At the tail of a warehouse robot a support must hold the top shell, the rear panel and the battery's hatch, and leave the way free for a battery 296 mm wide, whose top is 220 mm high, to slide out backwards. From the floor and the robot's centre: it stands on a plate 30 high with M5 threads at x ±188, y 386 and 410, behind a deck that ends at y 372; the panel's inner face is at y 438, with M5 screws at x ±159, z 122 and 160; the shell's two M5 screws are at x ±140, y 390, and seat at z 258. It carries the light shell and the push of a hand, and 800 are made a year.

Everything to be held lies round the battery's way, so the support is an arch. I bend it from 2 mm DC01, laser-cut and powder coated, which makes one piece of what would otherwise be a small weldment.

The legs are 340 apart inside and the top's underside is 238 high, 18 above the battery. Feet turned outward take the four floor screws. From each leg a tab turns inward against the panel and carries two clinch nuts. The tabs stop at x ±150, which leaves 300 for the 296 mm battery.

The top has two holes for pressed-in standoffs, 20 long, that meet the shell's screws. Along its rear edge a lip turns down 10 mm and stiffens the long flat span. The lip, tabs and feet are bent before the legs, while the press can still reach them.

The model, in FreeCAD:

```python
"""Portal. Stands on the base plate at the tail, and holds the rear panel and the hatch."""

import FreeCAD as App
import Part
from FreeCAD import Vector

HALF_L = 450
WALL = 3
CUPS = [(x, y) for y in (-390, 390) for x in (-140, 140)]  # the shell's screws sit in glued cups
PANEL_INSET = 9
PANEL_Y = HALF_L - PANEL_INSET
SERVICE_W = 300
PANEL_SCREW_X = 159
PANEL_SCREW_ZS = (122, 160)
PANEL_SCREWS = [(x, z) for x in (-PANEL_SCREW_X, PANEL_SCREW_X) for z in PANEL_SCREW_ZS]
BASE_Z, BASE_T = 24, 6
FLOOR = BASE_Z + BASE_T
SHEET_T = 2
BEND_R = 2
PORTAL_X, PORTAL_FOOT_X, PORTAL_Y, PORTAL_END_Y, PORTAL_TOP, PORTAL_TAB, PORTAL_LIP = 172, 200, 376, 421, 240, (110, 170), 10
PORTAL_FEET = [(x, y) for x in (-188, 188) for y in (386, 410)]
CLEAR = {3: 3.4, 4: 4.5, 5: 5.5, 6: 6.6, 8: 9, 10: 11, 12: 13.5}
CLINCH_HOLE = 6.4
STANDOFF_HOLE = {3: 4.2, 5: 7.1}
SIDES = (1, -1)


def drilled(diameter, depth, point, way=Vector(0, 0, -1)):
    return Part.makeCylinder(diameter / 2, depth, point, way)


def folded(*corners):
    """The section of a sheet with square bends, from the corners of its middle line."""
    points, middle = [Vector(x, y, 0) for x, y in corners], BEND_R + SHEET_T / 2
    ways = [(b - a).normalize() for a, b in zip(points, points[1:])]
    ends = [[point + Vector(-way.y, way.x, 0) * (side * SHEET_T / 2) for side in SIDES] for point, way in ((points[0], ways[0]), (points[-1], ways[-1]))]
    outlines = []
    for side, start, end in zip(SIDES, *ends):
        outline = []
        for corner, before, after in zip(points[1:], ways, ways[1:]):
            centre, radius = corner + (after - before) * middle, middle - side * before.cross(after).z * SHEET_T / 2
            arc = [centre + way * radius for way in (after * -1, (before - after).normalize(), before)]
            outline += [Part.LineSegment(start, arc[0]).toShape(), Part.Arc(*arc).toShape()]
            start = arc[2]
        outline.append(Part.LineSegment(start, end).toShape())
        outlines.append(outline)
    first, last = [Part.LineSegment(*end).toShape() for end in ends]
    return Part.Face(Part.Wire(outlines[0] + [last] + outlines[1][::-1] + [first]))


def top_hat(half, foot, bottom, top):
    h = SHEET_T / 2
    return folded((-half - foot, bottom + h), (h - half, bottom + h), (h - half, top - h), (half - h, top - h), (half - h, bottom + h), (half + foot, bottom + h))


def portal(face):
    """A sheet arch over the +y end, which carries the shell; its tabs lie against y = face and take clinch nuts."""
    half = SHEET_T / 2
    section = top_hat(PORTAL_X, PORTAL_FOOT_X - PORTAL_X, FLOOR, PORTAL_TOP)
    section.Placement = App.Placement(Vector(0, PORTAL_Y, 0), App.Rotation(Vector(1, 0, 0), 90))
    arch = section.extrude(Vector(0, PORTAL_END_Y - PORTAL_Y, 0))

    folds = []
    for side in SIDES:
        tab = folded((side * (PORTAL_X - half), PORTAL_END_Y), (side * (PORTAL_X - half), face - half), (side * SERVICE_W / 2, face - half))
        tab.translate(Vector(0, 0, PORTAL_TAB[0]))
        folds.append(tab.extrude(Vector(0, 0, PORTAL_TAB[1] - PORTAL_TAB[0])))

    edge = PORTAL_END_Y + BEND_R + half
    lip = folded((PORTAL_END_Y - 1, PORTAL_TOP - half), (edge, PORTAL_TOP - half), (edge, PORTAL_TOP - PORTAL_LIP))
    # x to y, y to z
    lip.Placement = App.Placement(Vector(8 - PORTAL_X, 0, 0), App.Rotation(Vector(1, 1, 1), 120))
    folds.append(lip.extrude(Vector(2 * (PORTAL_X - 8), 0, 0)))
    arch = arch.multiFuse(folds).removeSplitter()

    holes = [drilled(CLINCH_HOLE, SHEET_T, Vector(x, face, z), Vector(0, -1, 0)) for x, z in PANEL_SCREWS]
    holes += [drilled(STANDOFF_HOLE[5], SHEET_T, Vector(x, y, PORTAL_TOP)) for x, y in CUPS if y > 0]
    return arch.cut(holes)


arch = portal(PANEL_Y - WALL)
result = arch.cut([drilled(CLEAR[5], SHEET_T, Vector(x, y, FLOOR + SHEET_T)) for x, y in PORTAL_FEET])
Part.show(result)
```
